- Fixes the middle of a release mechanism inside a tube of 60 mm bore and holds its electrical socket.
- Datum: tube axis, z up; x = 0 at the servo's shaft.
- Mechanism rail below: top face at z 1.1, 32 mm wide; 3.4 mm holes at (45, ±9) and (−26, ±9).
- Tube holes, 3.4 mm, at x 45 and −26, 50° from the top towards the back. Screws enter there unseen.
- Servo body stands through the rail: x −10 to 30, y ±10, up to z 26. Its lead leaves towards −x.
- Socket: upright at x −100, 8 mm thread, 11 mm hexagon seated under z 18.5; it must not turn when its nut is tightened.
- The servo can twist the rail with 3.2 N m about the upright axis.
- The unit slides in from the tube's end.
- One per aircraft, 30 a year.

Two half discs, one beyond each end of the servo, carry the job. They are 8 mm thick with a 29.9 mm radius, so the screws draw them up against the tube's roof. Their 71 mm spacing turns 3.2 N m into about 45 N at each disc.

Beams 2.4 mm thick and 9 mm high join them, 3.6 mm clear of the servo on each side. An arm reaches out to the socket. It is an upside-down channel, 11.4 mm wide inside, whose walls stop the 11 mm hexagon from turning.

Discs, beams and channel come out as one piece in PA12 powder, which a milled block would need several set-ups for. Each disc has a window, and the servo's lead passes through the left one.

Rims are chamfered 1.5 mm to slide into the tube. The pilots behind the tube's holes open to 4.5 mm funnels, so an unseen screw finds its way.

The model, in build123d:

```python
"""Servo block. Two half discs that are screwed up against the tube's roof, joined by beams beside the servo, and an arm that carries the socket."""

from build123d import *

PILOT_D = 2.3  # for 2.9 thread-forming screws
UPPER_D = 63
UPPER_L = 930
TUBE_WALL = 1.5
SOCKET_X = -100
SOCKET_D = 8
SOCKET_Z = 18.5
SOCKET_FLATS = 11
SHELF_T = 2
SHELF_WALL = 1.6
SHELF_H = 12
BLOCK_LEAD_IN = 1.5
FUNNEL_D = 4.5
RAIL_Z = -0.4
RAIL_T = 1.5
RAIL_WIDE = 32
BLOCK_R = UPPER_D / 2 - TUBE_WALL - 0.1
ANCHOR_XS, ANCHOR_T, ANCHOR_W, ANCHOR_SCREWS, ANCHOR_LEAN, ANCHOR_BEAM = (45, -26), 8, 52, 18, 50, (2.4, 9)  # the block that fixes the rail's middle to the tube
BASE = (Align.CENTER, Align.CENTER, Align.MIN)
ANCHOR_BOLTS = [Pos(x, 0, 0) * Rot(-ANCHOR_LEAN, 0, 0) for x in ANCHOR_XS]
ANCHOR_SPOTS = [(x, s * ANCHOR_SCREWS / 2) for x in ANCHOR_XS for s in (1, -1)]


def funnelled_pilot(depth):
    """The hole for a tapping screw that finds it unseen through the tube's wall; z points out of the block."""
    with BuildPart(mode=Mode.PRIVATE) as pilot:
        with BuildSketch(Plane.XZ):
            Polygon((0, -depth), (PILOT_D / 2, -depth), (PILOT_D / 2, (PILOT_D - FUNNEL_D) / 2), (FUNNEL_D / 2 + 1, 1), (0, 1), align=None)
        revolve(axis=Axis.Z)
    return pilot.part


floor, (right, left), channel_w, pilot = RAIL_Z + RAIL_T, ANCHOR_XS, SOCKET_FLATS + 0.4, funnelled_pilot(9.5)
with BuildPart() as block:
    for x in ANCHOR_XS:
        with Locations(Location((x, 0, 0), (0, 90, 0))):
            Cylinder(BLOCK_R, ANCHOR_T)
    chamfer(block.edges().filter_by(GeomType.CIRCLE), BLOCK_LEAD_IN)
    with Locations((0, 0, floor)):
        Box(UPPER_L, ANCHOR_W, UPPER_D, align=BASE, mode=Mode.INTERSECT)
    with Locations(*[((right + left) / 2, s * (RAIL_WIDE - ANCHOR_BEAM[0]) / 2, floor) for s in (1, -1)]):
        Box(right - left, *ANCHOR_BEAM, align=BASE)
    with BuildSketch(Plane.YZ.offset(left)):  # its walls keep the socket's hexagon from turning
        with Locations((0, SOCKET_Z + SHELF_T)):
            Rectangle(channel_w + 2 * SHELF_WALL, SHELF_H, align=(Align.CENTER, Align.MAX))
        with Locations((0, SOCKET_Z)):
            Rectangle(channel_w, SHELF_H, align=(Align.CENTER, Align.MAX), mode=Mode.SUBTRACT)
    extrude(amount=SOCKET_X - left - SOCKET_D)
    for x, width in ((right, 24), (left, 9)):  # the servo's lead passes the left one
        with BuildSketch(Plane.YZ.offset(x)):
            with Locations((0, 18)):
                RectangleRounded(width, 12, 4)
        extrude(amount=ANCHOR_T / 2, both=True, mode=Mode.SUBTRACT)
    with Locations((SOCKET_X, 0, SOCKET_Z)):
        Cylinder(SOCKET_D / 2 + 0.2, 3 * SHELF_T, mode=Mode.SUBTRACT)
    with Locations(*[(x, y, floor) for x, y in ANCHOR_SPOTS]):
        Cylinder(PILOT_D / 2, 9.5, align=BASE, mode=Mode.SUBTRACT)
    with Locations(*[spot * Pos(0, 0, BLOCK_R) for spot in ANCHOR_BOLTS]):
        add(pilot, mode=Mode.SUBTRACT)

result = block.part
```
